This panel closes the rear window of a welding robot's iron base and carries its electrical inlet. Measure from the base's centre plane, left positive, and up from its foot. The window runs from -68 to 68 mm across and from 60 to 188 mm up. Round it are six M5 threads, at ±77 mm across and 52, 124 and 196 mm up.

Two bought units go in from outside. The cable socket stands upright at -36 and 122; it needs an opening of 35 by 82 mm, and its four M4 screws lie at ±16 across and ±51.5 up from its middle. The battery box stands at 32 and 124; its body is 60 by 110 mm, with two M4 screws 61 mm above and below its middle. Nobody can reach behind the panel once it's on. Two heavy cables pull at the socket, and the panel must be earthed through its screws. 3,000 a year.

Since no one can hold a nut behind it, the panel itself has to take the M4 threads. That decides the thickness: 4 mm of S235 gives more than five turns of thread, and it is stiff enough for the pull of the cables. It stays a flat laser-cut plate, 172 by 164 mm, which overlaps the window by 18 mm on every side and leaves room for the six 5.5 mm screw holes.

The socket's opening is cut to size. The battery's is 111 by 61 mm, half a millimetre clear all round. Between the two openings 20 mm of plate remains, so the middle doesn't go soft. The corners have an 8 mm radius.

The plate is tumbled to take off the cut edges, then powder coated. Serrated washers under the M5 heads bite through the coating and make the earth contact.

The part in build123d (millimetres):

```python
"""Connector panel."""

import math
from typing import NamedTuple
from build123d import *

X, Y, Z = Vector(1, 0, 0), Vector(0, 1, 0), Vector(0, 0, 1)


class Bolts(NamedTuple):
    """A screwed joint. The points lie on the tapped face, and way leads from there to the heads."""

    points: list
    way: Vector
    size: int
    length: float
    grip: float
    sink: float = 0  # depth of the counterbore


def facing(at, way, x=None):
    """The plane at a point that looks along way."""
    return Plane(Vector(at), x_dir=Vector(x) if x is not None else Y if abs(way.X) > 0.9 else X, z_dir=way)


def grid(xs, ys, zs):
    return [Vector(x, y, z) for x in xs for y in ys for z in zs]


def oblong(u0, u1, v0, v1, radius=0):
    return [(u0, v0, radius), (u1, v0, radius), (u1, v1, radius), (u0, v1, radius)]


PITCH = {3: 0.5, 4: 0.7, 5: 0.8, 6: 1, 8: 1.25, 10: 1.5, 12: 1, 16: 2}  # ISO 261; M12 is a fine thread
CLEARANCE = {3: 3.4, 4: 4.5, 5: 5.5, 6: 6.6, 8: 9, 10: 11, 16: 18}  # ISO 273, medium; M16 is half a millimetre wider
COUNTERBORE = {3: 6.5, 4: 8, 5: 9.5, 6: 11, 8: 14.5, 10: 18}
LEAD_IN = 0.5
HEAVY_SHEET = 4
PANEL_FACE = -120
PANEL = oblong(-86, 86, 42, 206, 8)
PANEL_BOLTS = Bolts(grid([PANEL_FACE], (-77, 77), (52, 124, 196)), -X, 5, 12, HEAVY_SHEET)
SOCKET_AT = facing((PANEL_FACE - HEAVY_SHEET, -36, 122), -X, Z)
SOCKET_CUT_OUT = (82, 35)
SOCKET_BOLTS = Bolts([SOCKET_AT.from_local_coords(p) for p in grid((-51.5, 51.5), (-16, 16), [0])], -X, 4, 8, 4)
BATTERY_AT = facing((PANEL_FACE - HEAVY_SHEET, 32, 124), -X, Z)
BATTERY_BOX = (110, 60)
BATTERY_BOLTS = Bolts([BATTERY_AT.from_local_coords(p) for p in grid((-61, 61), [0], [0])], -X, 4, 8, 4)


def outline(corners):
    """The face inside corners, each rounded to its radius."""
    points, spans = [Vector(c[0], c[1]) for c in corners], []
    for k, (corner, p) in enumerate(zip(corners, points)):
        radius = corner[2] if len(corner) > 2 else 0
        back, on = (points[k - 1] - p).normalized(), (points[(k + 1) % len(points)] - p).normalized()
        half = math.acos(max(-1, back.dot(on))) / 2
        run = radius / math.tan(half)
        spans.append((p + back * run, p + (back + on).normalized() * (radius / math.sin(half) - radius), p + on * run) if radius else (p,))
    edges = []
    for span, following in zip(spans, spans[1:] + spans[:1]):
        if len(span) == 3:
            edges.append(Edge.make_three_point_arc(*span))
        if (following[0] - span[-1]).length > 1e-5:
            edges.append(Edge.make_line(span[-1], following[0]))
    return Face(Wire(edges))


def across(axis, at):
    """The sketch plane square to an axis: (y, z) across x, (x, z) across y, (x, y) across z."""
    return {"x": Plane.YZ.offset(at), "y": Plane.XZ.offset(-at), "z": Plane.XY.offset(at)}[axis]


def prism(axis, start, end, corners, edge=0):
    """An outline extruded along an axis, with the edges of both ends rounded."""
    way = {"x": X, "y": Y, "z": Z}[axis]
    solid = Solid.extrude(across(axis, start) * outline(corners), way * (end - start))
    ends = solid.faces().filter_by(Axis((0, 0, 0), way))
    return solid.fillet(edge, ends.edges()) if edge else solid


def pad(axis, start, end, corners, edge=0):
    add(prism(axis, start, end, corners, edge))


def broken(profile, size=LEAD_IN):
    """A turned profile as (radius, z), with those square outer corners chamfered that aren't rounded."""
    points, result = [Vector(d / 2, z) for d, z, *_ in profile], []
    for k, p in enumerate(points):
        back, on = points[k - 1] - p, points[(k + 1) % len(points)] - p
        cut = min(size, back.length / 2.5, on.length / 2.5)
        if size and p.X and not any(profile[k][2:]) and on.normalized().cross(back.normalized()).Z > 0.95:
            result += [tuple(p + side.normalized() * cut)[:2] for side in (back, on)]
        else:
            result.append((p.X, p.Y, *profile[k][2:]))
    return result


def revolved(profile, plane=Plane.XY, edge=0):
    corners = broken(profile, edge) if edge else [(d / 2, *rest) for d, *rest in profile]
    return plane * Solid.revolve(Plane.XZ * outline(corners), 360, Axis.Z)


def sink(points, way, profile):
    """Holes of one profile (diameter, height over the point)."""
    tool = revolved([(0, profile[0][1]), *[p for p in profile if p[0]], (0, profile[-1][1])])
    add([facing(p, way) * tool for p in points], mode=Mode.SUBTRACT)


def tap_depths(bolts):
    """Depth of the thread, and of the core hole under it."""
    thread = bolts.length - bolts.grip + 2.5 * PITCH[bolts.size]
    return thread, thread + 2 * PITCH[bolts.size]


def tap_drill(size):
    return round(size - PITCH[size] + 0.01, 1)


def tapped(*joints):
    for bolts in joints:
        (thread, deep), core = tap_depths(bolts), tap_drill(bolts.size)
        sink(bolts.points, bolts.way, [(bolts.size, 0), (bolts.size, -thread), (core, -thread), (core, -deep), (0, -deep - 0.18 * core)])


def drilled(*joints):
    """Clearance holes from the tapped face up to the heads, with their counterbores."""
    for bolts in joints:
        hole, top = CLEARANCE[bolts.size], bolts.grip
        sink(bolts.points, bolts.way, [(hole, 0), (hole, top)] + [(COUNTERBORE[bolts.size], z) for z in (top, top + bolts.sink) if bolts.sink])


with BuildPart() as panel:
    pad("x", PANEL_FACE - HEAVY_SHEET, PANEL_FACE, PANEL)
    with BuildSketch(SOCKET_AT):
        RectangleRounded(*SOCKET_CUT_OUT, 2)
    with BuildSketch(BATTERY_AT):
        RectangleRounded(BATTERY_BOX[0] + 1, BATTERY_BOX[1] + 1, 3)
    extrude(amount=-HEAVY_SHEET, mode=Mode.SUBTRACT)
    drilled(PANEL_BOLTS)
    tapped(SOCKET_BOLTS, BATTERY_BOLTS)

result = panel.part
```
